A robot vacuum wipes with a damp cloth, and this plate carries the cloth under its rear half. The owner pushes it on from behind and pulls it off by hand. 100,000 a year.

Measured from the robot's middle and the floor:
- Underside: 10 mm high, stepping up to 20 mm beyond 110 mm from the centre line; the step's edge bends in to 101 mm at 123 mm behind. From 128 mm out from the middle the underside curves up, to 22.3 mm high at 170 mm, and the rear wall outside that ends 23 mm above the floor.
- Two ears on the underside hold the plate. They reach 123 mm from the centre line, lie 65 to 73 mm behind the middle, and are 10 to 13 mm high.
- Three water outlets, 83 mm behind, on the centre line and 45 mm either side.
- Wheel openings end 43 mm behind; the robot ends at 175 mm.
- Cloth: 3 mm thick, held by three hook tapes 50 x 16 x 1.1 mm.
- Two foam cushions, 5.5 mm thick, press the plate down with about 4 N.

The plate must float 1.7 mm up and down, and must not slip off under the cloth's drag of a few newtons.

Plate, hooks, clips and grip come out of one mould in PC-ABS, which is stiff, stands water and is tough enough to snap.

The plate is 3 mm thick and 3.1 mm above the floor, just over the cloth. That leaves 3.9 mm below the robot, which squeezes the cushions by 1.6 mm. It starts 56 mm behind the middle, with two tabs reaching to 48 mm for the clips.

A hook passes over each ear with 1.7 mm to spare, and its rear wall stops the plate when it is pushed home. Four runners end 1.7 mm below the underside and limit the float upwards.

Those two ears alone would not hold the plate's rear up when the robot is lifted. Its weight and the cushions act some 30 mm behind them, and play of 0.2 mm over an ear's height of 3 mm would let it tilt by 4°, so the rear edge would sink about 7 mm more than the 1.7 mm allowed. So the plate has a second pair of hooks farther back, again with 1.7 mm to spare, and its load hangs between the two pairs. They begin 105 mm out, clear of the step's edge, and leave 0.6 mm beside and behind their ears, so that the front pair alone places the plate.

The rear hooks need a second pair of ears. The underside has none there yet, and until it has, the plate's rear still sinks. They are asked of the underside's designer, and must be settled before the plate is made: 10 to 13 mm high, 116 to 122 mm behind and reaching 112 mm from the centre line. The underside has curved up to 15 to 17 mm at the step's edge there, so each of these ears must stand out from a foot let down to 10 mm just inside that edge, with an opening in the step above the ear for the mould, as the front ears have. The front hooks begin 114 mm out, so they pass beside these ears.

Beside each front hook a clip 1.6 mm thick snaps in ahead of the ear, with 0.7 mm of overlap. It is 6.4 mm high, so it still covers the ear at both ends of the float. Its return face stands at 45°, which holds against the drag but gives way to a firm pull on the rear grip.

Three 8 mm holes let the water through, and recesses 1 mm deep take the tapes.

The model, in CadQuery:

```python
"""Mop plate."""

import math
import cadquery as cq

DRAFT = 1
SLIGHT = 0.6
WALL = 3
THIN = 2
RIM_R = 175
SHELL_Z = 23
PAN_Z = 10
EAR_X = 123
EAR_Y = 65
EAR_L = 8
REAR_EAR_X = 112
REAR_EAR_Y = 116
REAR_EAR_L = 6
OUTLETS = [(x, 83) for x in (-45, 0, 45)]
MOP_Y = 56
MOP_Z = 3.1
TAPES = [(-85, 105), (85, 105), (0, 135)]
MOP_FLOAT = 1.7


def polar(r, angle):
    return r * math.cos(math.radians(angle)), r * math.sin(math.radians(angle))


def block(x0, x1, y0, y1, base, to, angle=DRAFT):
    """A block from height base up to the other height, narrowing by the draft angle."""
    return (
        cq.Workplane("XY", origin=((x0 + x1) / 2, (y0 + y1) / 2, base))
        .rect(x1 - x0, y1 - y0)
        .extrude(to - base, taper=angle)
    )


def pair(body):
    return body.mirror("YZ", union=True)


def mop_outline(base, to):
    r, (x, y) = 173.5, (51, 166)
    corner = polar(r, 26)
    return (
        cq.Workplane("XY", origin=(0, 0, base))
        .moveTo(-146, MOP_Y)
        .lineTo(146, MOP_Y)
        .lineTo(147.5, 65)
        .lineTo(*corner)
        .threePointArc(polar(r, 50), (x, y))
        .lineTo(36, 158)
        .lineTo(-36, 158)
        .lineTo(-x, y)
        .threePointArc(polar(r, 130), (-corner[0], corner[1]))
        .lineTo(-147.5, 65)
        .close()
        .extrude(to - base)
        .edges("|Z")
        .filter(lambda e: e.Center().y > 70)
        .fillet(12)
    )


CLIP_ROOT = 52
CLIP_X = EAR_X + 0.3
CLIP_T = 1.6
CLIP_BARB = 1
CLIP_END, CLIP_Z, CLIP_TOP = EAR_Y + 0.6, PAN_Z - MOP_FLOAT, PAN_Z + WALL + MOP_FLOAT  # a clip covers its ear over the whole float

top, x, crest = MOP_Z + WALL, CLIP_X, CLIP_END - CLIP_BARB
hook_top = PAN_Z + WALL + MOP_FLOAT + THIN

plate = (
    mop_outline(MOP_Z, top)
    .union(block(-27, 27, 150, RIM_R, MOP_Z, top, 0).edges("|Z").fillet(3))
    .union(pair(block(120, 146, 48, 60, MOP_Z, top, 0).edges("|Z").fillet(1.5)))
)

# hooks over the ears
plate = plate.union(pair(block(114, EAR_X + 3.2, EAR_Y + 1.3, EAR_Y + EAR_L + 2.8, top, hook_top)))
# hooks over the rear ears, which keep the plate's rear up
plate = plate.union(
    pair(block(105, REAR_EAR_X + 3.4, REAR_EAR_Y + 1.3, REAR_EAR_Y + REAR_EAR_L + 3.4, top, hook_top))
)
plate = plate.union(pair(block(x - 0.2, x + 5, CLIP_ROOT - 3.6, CLIP_ROOT, top, CLIP_TOP)))

# Under the hooks and the clips, where the mould reaches through the plate.
for room in (
    block(113.5, EAR_X + 0.6, EAR_Y + 0.8, EAR_Y + EAR_L + 0.17, MOP_Z, PAN_Z + WALL + MOP_FLOAT),
    block(104.5, REAR_EAR_X + 0.8, REAR_EAR_Y + 0.8, REAR_EAR_Y + REAR_EAR_L + 0.8, MOP_Z, PAN_Z + WALL + MOP_FLOAT),
    block(EAR_X - 1.2, CLIP_X + CLIP_T + 1.2, CLIP_ROOT - 0.15, EAR_Y + 1.2, MOP_Z, CLIP_Z),
):
    plate = plate.cut(pair(room))

# clips that snap in ahead of the ears, and let go when the grip is pulled
ramp_y = EAR_Y - 3.5
slope = (crest - 0.5 - ramp_y) / CLIP_BARB
barb = (
    cq.Workplane("XY", origin=(0, 0, CLIP_Z))
    .polyline([
        (x + CLIP_T, CLIP_END),
        (x, CLIP_END),
        (x - CLIP_BARB, crest),
        (x - CLIP_BARB, crest - 0.5),
        (x + CLIP_T, ramp_y - slope * CLIP_T),
    ])
    .close()
    .extrude(CLIP_TOP - CLIP_Z, taper=SLIGHT)
)
clip = block(x, x + CLIP_T, CLIP_ROOT - 1, crest, CLIP_Z, CLIP_TOP, SLIGHT).union(barb)
plate = plate.union(pair(clip))

# the grip
grip = (
    cq.Workplane("XY", origin=(0, RIM_R - 2.5, top))
    .placeSketch(cq.Sketch().rect(50, 3).vertices().fillet(1))
    .extrude(SHELL_Z - 3 - top, taper=DRAFT)
)
plate = plate.union(grip)

# runners under the pan
for runner_x in (-70, -22, 22, 70):
    plate = plate.union(block(runner_x - 0.8, runner_x + 0.8, 80, 120, top, PAN_Z - MOP_FLOAT))

plate = plate.cut(cq.Workplane("XY", origin=(0, 0, MOP_Z)).pushPoints(OUTLETS).circle(8 / 2).extrude(WALL))
plate = plate.cut(cq.Workplane("XY", origin=(0, 165, MOP_Z)).circle(9 / 2).extrude(1.2, taper=15))
plate = plate.cut(
    cq.Workplane("XY", origin=(0, 0, MOP_Z))
    .pushPoints(TAPES)
    .rect(50.6, 16.6)
    .extrude(1)
    .edges("|Z")
    .fillet(1)
)

result = plate
```
